- Stiffens a 12 mm steel load deck from below, between two upright cross beams whose facing sides are 1,200 mm apart.
- Datum: the middle of the span, at the deck's underside. The top edge is welded to the deck and both ends to the beams.
- A foot with 49 kN may stand anywhere above it. The foot is 250 mm square.
- In some positions a 60 mm hinge pin has to be pushed in sideways past the piece. The pin's axis is 440 mm from the middle, towards one end, and 77 mm below the deck.
- Yearly need: 120, all alike if possible.

A plain flat bar would block the pin, so the main choice is how to let it by without losing the ends, where a built-in beam is bent hardest. The rib is 12 mm S355, 1,200 mm long and 90 mm deep, and meets both beams at its full depth.

A round arch of 120 mm radius clears the pin by 3 mm. A round shape avoids sharp corners. There is an arch at each end, so the rib fits either way round. Laser cutting makes the arches at no extra step.

Above each arch only 44 mm of rib remain. Taken as a lone beam with 300 mm of deck, the rib would just reach the 355 MPa yield there under a foot near mid-span. The design relies on the deck passing load to neighbouring ribs, so this is the place to watch in the load test.

The part in CadQuery (millimetres):

```python
"""Long rib."""

import cadquery as cq

HEIGHT = 500
PLATE = 12
UNDER = HEIGHT - PLATE
WELL = 600  # from the middle of the span to the cross beam at either end
BAY = 2 * WELL
RIB_H = 90
ARCH_R, ARCH_GAP = 120, 3  # in the long ribs, over a hinge pin's way in
PIN_D = 60
TABLE_LOW = 296
TABLE_T = 30
TABLE_RECESS = 3
RING_H = 70
RING_LOW = TABLE_LOW + TABLE_T - TABLE_RECESS
ARM_T = 40
ARM_RECESS = 2
ARM_LOW = RING_LOW + RING_H - ARM_RECESS
HINGE_X = -440
HINGE_Z = ARM_LOW + ARM_T / 2


def make_long_rib():
    """Hangs from y = 0, and meets both cross beams at its full depth; an arch near each end lets a hinge pin by."""
    crown = HINGE_Z + PIN_D / 2 + ARCH_GAP - UNDER
    arches = (
        cq.Workplane("XY")
        .pushPoints([(i * HINGE_X, crown - ARCH_R) for i in (-1, 1)])
        .circle(ARCH_R)
        .extrude(PLATE, both=True)
    )
    return (
        cq.Workplane("XY")
        .box(BAY, RIB_H, PLATE)
        .translate((0, -RIB_H / 2, 0))
        .cut(arches)
    )


result = make_long_rib()
```
